On top of a camera robot's ball-shaped face, of 37 mm radius, a cover is needed for the memory card and the reset hole, one per robot and 100,000 a year. From the ball's centre (x left, y rearward, z up, mm), its recess is 25 x 10.4, 0.9 deep, centred at y -16.8, with room for a fingernail at its right end. Under it lie a dish 14 x 6.2 at x -2.2, y -15.7, with its floor at z 29 level with the card's end, the reset hole at x 8.5, y -15.4, and a 2.05 mm hole at x 9, y -20.2, whose underside is a flat seat at z 25.9. Owners open it by hand, and it must stay attached, lie flush and keep out dust.

A soft TPE of 65 Shore A lets one moulding be lid, plug and hinge. The lid is 24.6 x 10 x 0.9 mm and follows the ball, so it fills the recess flush with 0.2 mm all round.

A plug under it is 0.4 mm larger than the dish each way, and that squeeze holds the lid shut. It is hollow, with 1 mm walls, so it gives easily and passes round the card's end.

The tether is a 2.1 mm stem with a 2.7 mm barb. A 7 mm tail goes through the hole first and draws the barb in after it. The barb's square shoulder then meets the flat seat once the lid has risen 5 mm. The plug is 4.7 mm deep at most, so it just comes out of the dish and the soft lid can be bent aside.

A shallow notch under the right end takes a fingernail. Marks 0.3 mm deep show where card and reset are. The mould's parting follows the lid's curve. The barb stands out 0.3 mm all round the stem and would catch in a straight pull, so two slides below the lid form it, and part on the tether's axis.

CAD program (CadQuery, mm):

```python
"""Flap. Cover of card slot and reset hole, of 65 Shore A. The ball's centre lies at (0, -19, 63)."""

import math
import cadquery as cq

GAP = 0.2  # between mouldings that only lie side by side
TILT_Y, TILT_Z = -19, 63
PIVOT = (0, TILT_Y, TILT_Z)
FACE_R = 37
DRUM_TOP = TILT_Z + FACE_R
FLAP_W, FLAP_L, FLAP_Y, FLAP_R, FLAP_T = 24.6, 10, -35.8, 2.5, 0.9
FLAP_OVALS, FLAP_MARK, RESET_X, RESET_Y, RESET_D = [(-4.7, -34.6, 11, 3.2), (1, -38.6, 9.4, 2.6)], 0.3, 8.5, -34.4, 3.6
NAIL_W, NAIL_L, PLUG_WALL, PLUG_SQUEEZE = 4.4, 1.2, 1, 0.4  # the notch under the flap's end, and the hollow plug that holds the flap
CARD_X = -2.2
CARD_END = 92
CARD_DISH = (14, 6.2)
CARD_DISH_Y = -34.7
CARD_DISH_Z = CARD_END
TETHER_X = 9
TETHER_Y = -39.2
TETHER_D = 2.1
TETHER_BARB = 2.7
TETHER_SEAT_Z = 88.9
TETHER_LIFT = 5
BARB_LAND, BARB_L, TAIL_D, TAIL_L = 0.6, 2.2, 1.8, 7  # the tail goes through the hole first, and the barb is drawn in by it, wetted with soapy water


def tan(angle):
    return math.tan(math.radians(angle))


def pad(at, w, h, length, draft, r):
    """A drafted block or pocket, w (along x) by h at its start."""
    start, end = (
        cq.Sketch().rect(w - 2 * less, h - 2 * less).vertices().fillet(r - less)
        for less in (0, length * tan(draft))
    )
    return (
        cq.Workplane(origin=at)
        .placeSketch(start, end.moved(cq.Location((0, 0, length))))
        .loft(ruled=True)
    )


def ball(radius):
    """A sphere with its poles and seam out of the way."""
    return cq.Workplane(cq.Plane(PIVOT, (0, 1, -1), (1, 0, 0))).sphere(radius)


def flap_shape(w, length, r, at=(0, FLAP_Y)):
    return cq.Workplane(origin=(*at, DRUM_TOP + 5)).rect(w, length).extrude(-25).edges("|Z").fillet(r)


def card_dish(grow=0, floor=CARD_DISH_Z):
    return pad((CARD_X, CARD_DISH_Y, floor), CARD_DISH[0] + grow, CARD_DISH[1] + grow, 10, -1, 2 + grow / 2)


# two oval dishes, and a keyhole groove round the reset spot
marks = (
    cq.Workplane(origin=(0, 0, TILT_Z + 20))
    .moveTo(RESET_X, RESET_Y + RESET_D / 2 + 0.4)
    .rect(RESET_D - 0.8, 1.8)
    .extrude(30)
    .moveTo(RESET_X, RESET_Y)
    .circle(RESET_D / 2)
    .extrude(30)
    .moveTo(RESET_X, RESET_Y)
    .circle(RESET_D / 2 - 0.6)
    .extrude(30, combine="cut")
    .moveTo(RESET_X, RESET_Y + RESET_D / 2)
    .rect(RESET_D - 2, 3)
    .extrude(30, combine="cut")
)
for x, y, w, length in FLAP_OVALS:
    marks = marks.moveTo(x, y).ellipse(w / 2, length / 2).extrude(30)
marks = marks.cut(ball(FACE_R - FLAP_MARK))

flap = flap_shape(FLAP_W, FLAP_L, FLAP_R).intersect(ball(FACE_R)).cut(ball(FACE_R - FLAP_T))

# a nail gets under this lip
nail = flap_shape(2 * NAIL_L, NAIL_W, 0.5, (-FLAP_W / 2, FLAP_Y)).intersect(ball(FACE_R - FLAP_T + FLAP_MARK))
flap = flap.cut(nail)

# plug, round the card's end
hollow = pad((CARD_X, CARD_DISH_Y, CARD_DISH_Z), *(size + PLUG_SQUEEZE - 2 * PLUG_WALL for size in CARD_DISH), 10, 1, 1.2)
plug = card_dish(PLUG_SQUEEZE, CARD_DISH_Z + GAP).cut(hollow).intersect(ball(FACE_R - FLAP_T / 2))
flap = flap.union(plug)

# the flap lifts and swings aside on it
barb, stem, tail, tip = TETHER_BARB / 2, TETHER_D / 2, TAIL_D / 2, -BARB_L - TAIL_L
tether = (
    cq.Workplane("XZ", origin=(TETHER_X, TETHER_Y, TETHER_SEAT_Z - TETHER_LIFT))
    .polyline([(0, tip), (tail - TAIL_L * tan(1), tip), (tail, -BARB_L), (barb, -BARB_LAND), (barb, 0), (stem, 0), (stem, 14), (0, 14)])
    .close()
    .revolve(360, (0, 0, 0), (0, 1, 0))
    .intersect(ball(FACE_R - FLAP_T / 2))
)
flap = flap.union(tether).cut(marks)

result = flap
```
